- Closes the filter box of a dry vane pump and holds two paper cartridges in place. The operator removes it by hand every month.
- Datum: centre of the box's upright rim, 114 x 143 mm outside; x is sideways, z is up.
- A soft rubber gasket lies on the rim and on a partition at z -7.5. It is 2 mm thick and must be squeezed to 1.5 mm everywhere.
- Cartridges at x 0: 56 mm across at z +29, and 44 mm at z -37. Free, both stand 5 mm out of the rim; each must be pressed in by 1 mm.
- Four hand knobs with M6 bolts pull at x ±41.5, z +42 and -18. Each bears on a 13 mm circle.
- The room above the partition, 102 x 64 mm, reaches 0.6 bar vacuum. The lower one holds room air.
- Dusty room, 5 to 40 °C.
- 400 a year.

The cover has to press a soft gasket evenly with only four knobs, and seat two cartridges. Its bottom edge lies 53.5 mm below the lower knobs, so only the plate's own stiffness squeezes the gasket there. That is why it is a solid 14 mm plate. Vacuum alone asks for little: across the 64 mm room, 0.06 x 64² x 6 / (8 x 11.5²) gives about 1.4 N/mm² at the thinnest place.

It is sand-cast in aluminium A356, because a simple pattern suits 400 a year. The sides have 1 degree of draft and the outer edge a 2 mm round. The gasket face, pockets and holes are then machined.

Two round pockets take the cartridge ends. They are 2.5 mm deep: 5 mm of protrusion, less 1.5 mm of gasket and 1 mm of squeeze. At 59 and 47 mm wide they leave 1.5 mm all round, so the cover goes on by hand yet keeps the cartridges near their places. The four 6.6 mm holes clear the M6 bolts.

The part in build123d (millimetres):

```python
"""Filter cover. The centre of the box's rim lies at x -57, y -154, z -10; z is up, and the box is toward +y."""

from build123d import *

DRAFT = 1
GASKET = 1.5
CLEAR = {6: 6.6, 8: 9, 10: 12}
INLET_Z = 19
REFILL_Z = -47
BOX_W, BOX_H, BOX_X, BOX_Z, BOX_Y, LID_T = 114, 143, -57, -10, -154, 14
MAIN_FILTER = (56, 24, 80)
REFILL_FILTER = (44, 24, 80)
FILTER_Y = -79
FILTER_SQUEEZE = 1
LID_SEAT_PLAY = 3
KNOBS = [(BOX_X + x, z) for x in (-41.5, 41.5) for z in (32, -28)]
Y = Vector(0, 1, 0)


def at_y(y, places):
    return [(x, y, z) for x, z in places]


def rods(places, way, d, length, mode=Mode.ADD):
    add([Solid.make_cylinder(d / 2, length, Plane(p, z_dir=way)) for p in places], mode=mode)


def holes(places, way, d, depth):
    rods(places, way, d, depth, Mode.SUBTRACT)


def box_outline(y):
    with BuildSketch(Plane.XZ.offset(-y)) as sketch, Locations((BOX_X, BOX_Z)):
        RectangleRounded(BOX_W, BOX_H, 4)
    return sketch.sketch


def lid_body(stock=0):
    with BuildPart() as body:
        extrude(box_outline(BOX_Y - GASKET + stock), LID_T + stock, dir=-Y, taper=DRAFT)
        fillet(body.faces().sort_by(Axis.Y)[0].edges(), 2)
    return body.part


face = BOX_Y - GASKET
with BuildPart() as lid:
    add(lid_body())
    for z, (d, _, length) in ((INLET_Z, MAIN_FILTER), (REFILL_Z, REFILL_FILTER)):
        holes([(BOX_X, face, z)], -Y, d + LID_SEAT_PLAY, face - FILTER_Y + length - FILTER_SQUEEZE)
    holes(at_y(face, KNOBS), -Y, CLEAR[6], LID_T)

result = lid.part
```
